Moving table of a linear axis. Datum: middle of its length and width, underside z = 0 (mm).

- Tools on top at z = 34: M6 with 9 H7 sleeves at x = ±20, ±60, y = ±10; M5 at x = ±38, ±58, y = ±29.
- Two ball blocks, 63 wide, centred at x = ±63, tops at z = -15.5, M5 on 40 × 53. Grease inlets at x = ±24, 1.3 below those tops; greasing from either side.
- Fixed beam: lips 62 apart from z = -7 to -4.5, top at z = -0.7.
- Dust strip, 72 × 0.15, enters at z = -3 and passes through over the belt clamps. There it runs in plastic guides, 77.8 wide and 4.6 high.
- Belt clamp at each end, from x = 98.5 to 130.5: 58 wide, wings 79.4 × 3.95 centred at z = 5, highest point z = 12. An M8 screw at z = 4.5 pulls it in with up to 2,600 N; its locking insert is M12 × 1.5, 15 long. Retensioning draws clamp and screw in by up to 7.5 more, the screw's tip from x = 65.5 to 58 and the ears of the clamp's plate, 57 wide and below z = 0, from x = 95.5 to 88.
- End covers: M5 at y = ±20, z = 25.5, on ends at x = ±155.
- Switch flag, on either side: M5 at x = ±70, z = 9.
- Load: 6,890 N down or 5,500 N sideways.
- 1,000 a year.

The strip needs a passage 310 long and only a few millimetres high, which is poor work for a cutter. So the body is extruded in 6063-T6 with the tunnel in its section, 78.5 × 5, and then milled and drilled.

The tunnel's floor is at z = 12.5, just above the clamps. Its roof leaves 16.5 of metal under the load face, enough for blind M6 threads.

A neck 60 wide passes between the beam's lips to a foot on the blocks. An edge at one side of the seat lines the blocks up. Beyond x = ±88 the neck is milled away for the clamps. Grooves 80 wide and 4 high guide their wings with 0.05 play and take the belt's tilting moment. The neck's ends hold the locking inserts.

Grease can't go straight down through the tunnel. From each side it drops beside it, crosses below in a 4.9 duct and goes down to the block. The duct joins both sides. All holes are square to their faces.

The model, in CadQuery:

```python
"""Slide body."""

import math
import cadquery as cq

LOAD_Z = 111.5  # load face above the fixed beam's base, from which RAIL_Z and UNDER_Z count too; the model's z = 0 is the table's underside
SLIDE_L = 310
THREAD = {5: (0.8, 4.2), 6: (1, 5), 8: (1.25, 6.8), 12: (1.5, 10.5)}
DRILL_POINT = 140
LEAD_IN = 0.3  # chamfer at a hole's mouth
RAIL_Z = 32
BLOCK_H = 30
BLOCK_W = 63
BLOCK_HOLES = (40, 53)
BLOCK_X, BLOCK_PORT = 63, 39  # from the slide's middle; grease inlet from the block's middle
CAP_DROP = 1.3
UNDER_Z = 77.5
SLIDE_W, SLIDE_H = 95, LOAD_Z - UNDER_Z
FACE_W, FACE_STEP, SLIDE_SIDE = 68, 1, 30
TUNNEL_W, TUNNEL_Z = 78.5, (12.5, 17.5)  # the strip runs through it
NECK_W, NECK_END, FOOT_W, FOOT_TOP = 60, 88, 69, -8
SEAT_Z = RAIL_Z + BLOCK_H - UNDER_Z
DATUM_H, SEAT_PLAY = 2, 0.15  # the edge at +y lines the blocks up, the other stops them slipping
POCKET_R, DIVE_X, DIVE_W = 5, 118, 74  # pockets for the clamps, and for the strip's way down
WAY_Z, WAY_W = (3, 7), 80  # grooves for the clamps' wings, from the end faces inward
WAY_CUTTER, WAY_END = 32, NECK_END + 6  # diameter and centre of their round ends
SLEEVE_HOLES = [(x, y) for x in (-60, -20, 20, 60) for y in (-10, 10)]  # M6
SLEEVE_D, SLEEVE_DEPTH, SLEEVE_THREAD = 9, 2.1, 11.5  # H7, for centring sleeves
TOOL_HOLES = [(x, y) for x in (-58, -38, 38, 58) for y in (-29, 29)]  # M5
TOOL_THREAD = 10
FLAG_X, FLAG_Z, FLAG_THREAD = 70, 9, 7.5  # M5, for the switch flag
BLOCK_SCREWS = [(end * BLOCK_X + i * BLOCK_HOLES[0] / 2, j * BLOCK_HOLES[1] / 2) for end in (-1, 1) for i in (-1, 1) for j in (-1, 1)]
BLOCK_THREAD = 9.5
GREASE_X, GREASE_Z = BLOCK_X - BLOCK_PORT, 25.5
NIPPLE_D = 5
NIPPLE_T = 1.5
NIPPLE_SEAT, NIPPLE_HOLE = 7, 6.5  # diameter of its counterbore, depth of its reamed hole
RISER_Y, RISER_D = 42.6, 3.8  # upright grease ducts: down past the tunnel, and down to each block
DUCT_Z, DUCT_D = 7, 4.9  # cross duct under the tunnel, drilled from both sides, where its flush plugs show
STOPPER_D = 5
STOPPER_HOLE = 3.3
SEAL_BORE, SEAL_CORD = 4, 3  # O-ring between the slide and each block's inlet
SEAL_D, SEAL_H = SEAL_BORE + 2 * SEAL_CORD, 0.8 * SEAL_CORD  # squeezed by a fifth
COVER_SCREW_Y, COVER_SCREW_Z, COVER_SCREW_L = 20, 25.5, 10  # M5
TENSION_Z = 4.5
INSERT_D = 12
INSERT_THREAD = 20
INSERT_DRILL = 33
SIDES = (-1, 1)


def symmetric(half):
    """An outline from its half on the +x side."""
    return half + [(-x, y) for x, y in reversed(half)]


def turned(outline):
    """A solid of revolution about z from (radius, z) corners."""
    return cq.Workplane("XZ").polyline(outline).close().revolve(360, (0, 0), (0, 1))


def point_length(d):
    return d / 2 / math.tan(math.radians(DRILL_POINT / 2))


def drilled(d, depth):
    """The room of a drilled hole that runs down from z = 0."""
    return turned([(0, 0), (d / 2, 0), (d / 2, -depth), (0, -depth - point_length(d))])


def drill_depth(d, thread):
    """A tap drill goes this deep for a blind thread."""
    return round(thread + 1.7 * THREAD[d][0], 1)


def tapped(d, thread, depth=None):
    """The room of a tapped hole that runs down from z = 0."""
    core, depth = THREAD[d][1] / 2, depth or drill_depth(d, thread)
    return turned([(0, 0), (d / 2 + LEAD_IN, 0), (d / 2, -LEAD_IN), (d / 2, -thread), (core, -thread), (core, -depth), (0, -depth - point_length(2 * core))])


def counterbore(d, depth):
    """The room of a flat-bottomed hole that runs down from z = 0."""
    return cq.Workplane("XY").circle(d / 2).extrude(-depth)


def facing(at, outward):
    """A place on a face, its z along the face's normal."""
    return cq.Location(cq.Plane(origin=at, normal=outward))


def cut_at(body, places, *tools):
    """The body with each tool's room cut away at every place."""
    for tool in tools:
        body = body.cut(cq.Workplane("XY").newObject([tool.val().moved(place) for place in places]))
    return body


def slide_outline():
    """Half of the slide's outline above the fixed beam."""
    return [(SLIDE_W / 2, 0), (SLIDE_W / 2, SLIDE_SIDE), (FACE_W / 2, SLIDE_H - FACE_STEP), (FACE_W / 2, SLIDE_H)]


def stopper_seat():
    """The room of a duct's reamed mouth, which runs down from z = 0."""
    return counterbore(STOPPER_D, STOPPER_HOLE)


end_x, side_y = SLIDE_L / 2, SLIDE_W / 2
slide = (
    cq.Workplane("YZ")
    .polyline(symmetric([(FOOT_W / 2, SEAT_Z - DATUM_H), (FOOT_W / 2, FOOT_TOP), (NECK_W / 2, FOOT_TOP), (NECK_W / 2, 0), *slide_outline()]))
    .close()
    .extrude(end_x, both=True)
    .edges("|X and (<Y or >Y)")
    .fillet(1)
    .cut(cq.Workplane("XY").box(SLIDE_L, BLOCK_W + SEAT_PLAY, DATUM_H).translate((0, -SEAT_PLAY / 2, SEAT_Z - DATUM_H / 2)))
    .cut(cq.Workplane("XY").box(SLIDE_L, TUNNEL_W, TUNNEL_Z[1] - TUNNEL_Z[0]).translate((0, 0, sum(TUNNEL_Z) / 2)))
)

for end in SIDES:  # both ends alike: neck cut away, clamp pocket, the strip's way down, grooves
    for x, width, radius, z in ((NECK_END, SLIDE_W, 0, (SEAT_Z - DATUM_H, 0)), (NECK_END, NECK_W, POCKET_R, (0, TUNNEL_Z[0])), (DIVE_X, DIVE_W, POCKET_R, (0, TUNNEL_Z[0]))):
        pocket = cq.Workplane("XY", origin=(end * (x + end_x / 2), 0, z[0])).rect(end_x, width).extrude(z[1] - z[0])
        if radius:
            pocket = pocket.edges("|Z").fillet(radius)
        slide = slide.cut(pocket)
    slide = slide.cut(
        cq.Workplane("XY", origin=(0, 0, WAY_Z[0]))
        .pushPoints([(end * end_x, side * (WAY_W - WAY_CUTTER) / 2) for side in SIDES])
        .slot2D(2 * (end_x - WAY_END) + WAY_CUTTER, WAY_CUTTER)
        .extrude(WAY_Z[1] - WAY_Z[0])
    )

slide = cut_at(
    slide,
    [facing((x, y, SLIDE_H), (0, 0, 1)) for x, y in SLEEVE_HOLES],
    tapped(6, SLEEVE_THREAD),
    turned([(0, 0), (SLEEVE_D / 2 + LEAD_IN, 0), (SLEEVE_D / 2, -LEAD_IN), (SLEEVE_D / 2, -SLEEVE_DEPTH), (0, -SLEEVE_DEPTH)]),
)
slide = cut_at(slide, [facing((x, y, SLIDE_H), (0, 0, 1)) for x, y in TOOL_HOLES], tapped(5, TOOL_THREAD))
slide = cut_at(slide, [facing((x, y, SEAT_Z), (0, 0, -1)) for x, y in BLOCK_SCREWS], tapped(5, BLOCK_THREAD))

for end in SIDES:
    slide = cut_at(slide, [facing((end * NECK_END, 0, TENSION_Z), (end, 0, 0))], tapped(INSERT_D, INSERT_THREAD, INSERT_DRILL))
    # grease outlet, with the O-ring's seat
    slide = cut_at(slide, [facing((end * GREASE_X, 0, SEAT_Z), (0, 0, -1))], counterbore(SEAL_D, SEAL_H - CAP_DROP), drilled(RISER_D, DUCT_Z - SEAT_Z))
    for side in SIDES:
        slide = cut_at(slide, [facing((end * end_x, side * COVER_SCREW_Y, COVER_SCREW_Z), (end, 0, 0))], tapped(5, COVER_SCREW_L))
        slide = cut_at(slide, [facing((end * FLAG_X, side * side_y, FLAG_Z), (0, side, 0))], tapped(5, FLAG_THREAD))
        # grease runs from the nipple down past the tunnel, then across under it to the outlet
        slide = cut_at(slide, [facing((end * GREASE_X, side * side_y, GREASE_Z), (0, side, 0))], counterbore(NIPPLE_SEAT, NIPPLE_T), drilled(NIPPLE_D, NIPPLE_HOLE))
        slide = cut_at(
            slide,
            [facing((end * GREASE_X, side * RISER_Y, 0), (0, 0, -1))],
            stopper_seat(),
            drilled(DUCT_D, STOPPER_HOLE + 0.6),
            drilled(RISER_D, GREASE_Z - 1),
        )
        slide = cut_at(slide, [facing((end * GREASE_X, side * side_y, DUCT_Z), (0, side, 0))], stopper_seat(), drilled(DUCT_D, side_y + 0.2))

result = slide
```
